Room air at 55 m³/h passes this G3 filter on its way into an electrical cabinet, and as little as possible may slip round its edge. It lies against a flat grid in a square tray that is 113.3 mm wide at the grid and 113.6 mm wide 5 mm in front of it, with corner radii of about 4 mm; blind bosses fill some 8 mm of each corner and stand 2.3 mm proud of the grid. In front, the cover's slats end 10 mm from the grid and small spurs near the side edges reach to 7 mm from it, and water running down the slats must not soak straight into the filter. People change it by hand without tools, and 50,000 a year go into new units.

Sealing comes from the fit. At 115 mm square the mat is 1.4 to 1.7 mm larger than the tray over its rear 5 mm, so its edges press on the walls and it needs no frame or clip. It can still be plucked out with two fingers.

The thickness has to lie between 7 and 10 mm. At 8 mm the spurs press 1 mm into the mat and hold it on the grid, while 2 mm stays open behind the slats for water to drip down. The soft corners give way over the bosses, so the outline needs no notches there.

Polyester felt of class G3 is bought as sheet and cut on a steel-rule die, which asks only for even thickness and rounded corners, here 4 mm. Air meets the face at 0.0153 m³/s / 0.0132 m², about 1.2 m/s.

The part in build123d (millimetres):

```python
"""Filter mat."""

from build123d import *

MAT, MAT_R, MAT_T = 115, 4, 8

with BuildPart() as mat:
    with BuildSketch():
        RectangleRounded(MAT, MAT, MAT_R)
    extrude(amount=MAT_T)

result = mat.part
```
